Design the top and both sides of a shielded housing for six plug-in modules, 200,000 a year, which earths through a board's plated 1.05 mm holes and takes a 90 N pull on any module. From the mouth, mid-plane and board, its inner faces lie at ±42.625 and 9.45 mm, and a rear cover starts at 48.55, held by barbs 1.4 mm long and 46.6 back, one 2.3 wide on each side, 4.0 up, and one 1.2 wide over each partition; five 0.25 mm partitions at 14.25 mm pitch have tabs 3.0, 8.4, 17.3, 26.3 and 35.3 back, floor flanges outside the sides have 1.9 × 1.0 mm windows (15.4 and 23.8 back, 2.0 up), and 0.08 mm spring tails lie on the sides (9.6 to 11.6 back, 3.6 to 6.4 up). A light guide stands over each 1.5 W module, with toes 2 mm wide and 1.08 high at 15.3 and 33.8 back and 1.1 mm pegs 4 mm behind them, 2.5 either side of centre; air holes may be 3 mm across.

Everything here can come from one sheet, so I stamp and fold it in a progressive die from 0.25 mm nickel silver, which needs no plating on its cut edges. The roof bends into both walls at 0.2 mm inside radius.

Each wall ends in four press-fit pins, 1.3 mm over the eye for the 1.05 mm holes, with shoulders that stop on the board. Two lances a side rise outward at 23 degrees with their free ends up, so the floor's flanges ride over them and cannot drop back. A bridge in each wall leaves 0.25 mm for the 0.08 mm spring tails. A window in each wall and five in the roof catch the rear cover's barbs.

The roof has slots for the partitions and ten 2 mm air holes a module. Pairs of clips, bent up from the roof, arch over the light guides' toes, and 1.2 mm holes take their pegs. Each pair leaves a cut of 2.3 × 5 mm, larger than I would like in a shield.

The model, in CadQuery:

```python
"""Shell."""

from math import atan2, cos, radians, sin
import cadquery as cq

PORTS, PORT_W, PORT_H, LENGTH = 6, 14, 8.95, 48.8
T, BEND_R, CORNER = 0.25, 0.2, 0.15  # sheet, inside radius of its bends, radius of punched corners
PLAY, MARGIN = 0.05, 0.2  # beside a tab, where its slot sets the port's width; at its ends, and wherever a catch must drop in
PITCH = PORT_W + T
HALF = (PORTS * PITCH + T) / 2  # outer face of a side wall
PORT_Y = [(i - (PORTS - 1) / 2) * PITCH for i in range(PORTS)]
DIVIDER_Y = [y + PITCH / 2 for y in PORT_Y[:-1]]
STANDOFF = 0.25  # underside of the floor
FLOOR = STANDOFF + T
CEILING = FLOOR + PORT_H
ROOF = CEILING + T
MID = (FLOOR + CEILING) / 2
BACK = LENGTH - T  # inner face of the rear cover
SHELL_L = BACK - BEND_R
PIN_L, PIN_PITCH, SHOULDER_W, EYE_Z = 2.5, 10, 2, -1.05
PIN_FLANK = [(0.35, 0, CORNER), (0.8, EYE_Z, 1.6), (0.15, -PIN_L, CORNER)]
EYE = [(0, 0.3, 0.1), (-0.48, EYE_Z, 1.3), (0, -2.2, 0.1), (0.48, EYE_Z, 1.3)]  # open up to the shoulder, between beams of 0.27
WALL_PINS = [17.3 + i * PIN_PITCH for i in range(4)]
LEG_X, LEG_W, LEG_L = 34.7, 0.5, 0.9  # plain locating leg
VENT_D = 2
VENTS = [(11, 0), (29.3, 0), *[(15.5 + i * 9.2, side * 4) for i in range(4) for side in (-1, 1)]]
CLIP_X, CLIP_W, CLIP_ROOT = (15.3, 33.8), 1.8, 2.5  # pairs of clips that arch over a light pipe's toes
CLIP_RUNS = [(0.3, 0), (1.6, 50), (0.5, 0)]  # length and slope of each facet; 1.2 high so that the toe fills
PEG_HOLE = 1.2  # under each foot of a light pipe
KEEPER_X, KEEPER_L, KEEPER_W, KEEPER_H = 10.55, 4, 1.5, 0.5  # bridge over the tails of the EMI springs
CATCH_X, CATCH_Z, CATCH_W, CATCH_L, CATCH_RISE = (15.4, 23.8), 1.9, 1.5, 0.8, 23
FLANGE_R = 0.5
FLOOR_L = 30.2
FLANGE_X = 10
LAP = 0.15  # box joint at the mouth, welded round: the floor reaches so far under each wall, and the wall's tenon so far into the floor
TAB_W = 1.5
ROOF_TABS = (17.3, 26.3, 35.3)
KEY_X = 8.4
TENON_X, TENON_L = 3, 3  # in roof and floor under the springs, to hold the front edge
BARB_X, BARB_Z, BARB_L = 46.6, 4, 1.4
SIDE_BARB_W = 2.3
TOP_BARB_W = 1.2
RAIL_Y = 2.5
FOOT_X = 4
KEY_SLOT = (KEY_X, 0, TAB_W + 2 * MARGIN, T + 2 * PLAY)
TENON_SLOT = (TENON_X, 0, TENON_L + 2 * MARGIN, T + 2 * PLAY)
FOLD_SLOT = ((BEND_R - PLAY) / 2, TAB_W + 2 * MARGIN, T + BEND_R + PLAY)
ROOF_SLOTS = [TENON_SLOT, KEY_SLOT, *[(x, *FOLD_SLOT) for x in ROOF_TABS], (BARB_X, 0, BARB_L + 2 * MARGIN, TOP_BARB_W + 2 * MARGIN)]
BARB_WINDOW = (BARB_L + 2 * MARGIN, SIDE_BARB_W + 2 * MARGIN)


def outline(corners):
    """A face through corners (u, v) or (u, v, radius)."""
    wire = cq.Wire.makePolygon([cq.Vector(*c[:2]) for c in corners], close=True)
    face = cq.Face.makeFromWires(wire)
    for radius in sorted({c[2] for c in corners if c[2:]}):
        spots = [cq.Vector(*c[:2]) for c in corners if c[2:] == (radius,)]
        face = face.fillet2D(radius, [v for v in face.Vertices() if any((v.Center() - s).Length < 1e-6 for s in spots)])
    return cq.Sketch().face(face.outerWire())


def bent(path, t=T, r=BEND_R):
    """The section of a strip along its middle line, with bends of inside radius r."""
    slopes = [atan2(v1 - v0, u1 - u0) for (u0, v0), (u1, v1) in zip(path, path[1:])]
    left, right = [], []
    for (u, v), a, b in zip(path, [slopes[0], *slopes], [*slopes, slopes[-1]]):
        reach = t / 2 / cos((b - a) / 2)
        du, dv = -reach * sin((a + b) / 2), reach * cos((a + b) / 2)
        radii = () if a == b else (r, r + t) if b > a else (r + t, r)
        left.append((u + du, v + dv, *radii[:1]))
        right.append((u - du, v - dv, *radii[1:]))
    return outline(right + left[::-1])


def walk(start, runs):
    """A path from start through runs (length, direction in degrees)."""
    path = [start]
    for length, angle in runs:
        path.append((path[-1][0] + length * cos(radians(angle)), path[-1][1] + length * sin(radians(angle))))
    return path


def tab(at, width, root, tip, *radius):
    """The corners of a tab or notch on an edge that runs along +u."""
    return [(at - width / 2, root), (at - width / 2, tip, *radius), (at + width / 2, tip, *radius), (at + width / 2, root)]


def pin(at, edge):
    """The corners of a press-fit pin and its shoulder, under an edge at that height."""
    flank = [(SHOULDER_W / 2, edge), (SHOULDER_W / 2, 0, CORNER), *PIN_FLANK]
    return [(at - u, *rest) for u, *rest in flank] + [(at + u, *rest) for u, *rest in flank[::-1]]


def on_wall(x, z):
    """The plane on the outside of the side wall, with its x up."""
    return cq.Plane(origin=(x, -HALF, z), xDir=(0, 0, 1), normal=(0, -1, 0))


def replace_sheet(body, plane, length, width, form):
    """Cuts a window in the sheet under the plane and puts the form in its place."""
    window = cq.Workplane(plane).workplane(offset=-T).rect(length, width).extrude(T)
    return body.cut(window).union(form.val().moved(plane.location))


CLIP_PATH = walk((-CLIP_ROOT, ROOF - T / 2), CLIP_RUNS)
RAISED = FLOOR + FLANGE_R
WALL_EDGE = [(0, FLOOR), *tab(TENON_X, TENON_L, FLOOR, FLOOR - LAP), (FLANGE_X - MARGIN, FLOOR),
             (FLANGE_X - MARGIN, RAISED), *pin(WALL_PINS[0], RAISED), *pin(WALL_PINS[1], RAISED),
             (FLOOR_L + MARGIN, RAISED), (FLOOR_L + MARGIN, FLOOR), *tab(LEG_X, LEG_W, FLOOR, -LEG_L, CORNER),
             *pin(WALL_PINS[2], FLOOR), *pin(WALL_PINS[3], FLOOR), (SHELL_L, FLOOR)]
PEG_HOLES = [(x + FOOT_X, y + s * RAIL_Y) for x in CLIP_X for y in PORT_Y for s in (-1, 1)]

wall_top, side = CEILING - BEND_R, HALF - T / 2

clip = cq.Workplane("YZ", origin=(-CLIP_W / 2, 0, 0)).placeSketch(bent(CLIP_PATH)).extrude(CLIP_W)

top = [(-KEEPER_L / 2, 0), (KEEPER_H - KEEPER_L / 2, KEEPER_H), (KEEPER_L / 2 - KEEPER_H, KEEPER_H), (KEEPER_L / 2, 0)]
keeper = (
    cq.Workplane("XZ", origin=(0, KEEPER_W / 2, 0))
    .polyline([(u, v - T) for u, v in top] + top[::-1])
    .close()
    .extrude(KEEPER_W)
)

# lanced tab; its free end rises toward +x
catch = (
    cq.Workplane("XZ", origin=(0, CATCH_W / 2, 0))
    .placeSketch(bent(walk((-CATCH_L / 2 - T, -T / 2), [(T, 0), (CATCH_L, CATCH_RISE)])))
    .extrude(CATCH_W)
)

# side wall
wall = (
    cq.Workplane("XZ", origin=(0, -HALF, 0))
    .placeSketch(outline([*WALL_EDGE, (SHELL_L, wall_top), (0, wall_top)]))
    .extrude(-T)
)
eye = cq.Workplane("XZ", origin=(0, -HALF, 0)).placeSketch(outline(EYE)).extrude(-T)
for x in WALL_PINS:
    wall = wall.cut(eye.translate((x, 0, 0)))
wall = wall.cut(cq.Workplane("XZ", origin=(BARB_X, -HALF, BARB_Z)).rect(*BARB_WINDOW).extrude(-T))
for x in CATCH_X:
    wall = replace_sheet(wall, on_wall(x, CATCH_Z), CATCH_L, CATCH_W, catch)
wall = replace_sheet(wall, on_wall(KEEPER_X, MID), KEEPER_L, KEEPER_W, keeper)

# roof and its two bends
roof = (
    cq.Workplane("YZ")
    .placeSketch(bent([(-side, wall_top - T), (-side, ROOF - T / 2), (side, ROOF - T / 2), (side, wall_top - T)]))
    .extrude(SHELL_L)
)
ceiling = cq.Workplane("XY", origin=(0, 0, CEILING))
roof = roof.cut(ceiling.pushPoints([(x, y + v) for y in PORT_Y for x, v in VENTS]).circle(VENT_D / 2).extrude(T))
for u, v, length, width in ROOF_SLOTS:
    roof = roof.cut(ceiling.pushPoints([(u, y + v) for y in DIVIDER_Y]).rect(length, width).extrude(T))
roof = roof.cut(ceiling.pushPoints([(x, y) for x in CLIP_X for y in PORT_Y]).rect(CLIP_W + 2 * T, 2 * CLIP_ROOT).extrude(T))
roof = roof.cut(ceiling.pushPoints(PEG_HOLES).circle(PEG_HOLE / 2).extrude(T))

shell = roof.union(wall).union(wall.mirror("XZ"))
for x in CLIP_X:
    for y in PORT_Y:
        for turn in (0, 180):
            shell = shell.union(clip.rotate((0, 0, 0), (0, 0, 1), turn).translate((x, y, 0)))

result = shell
```
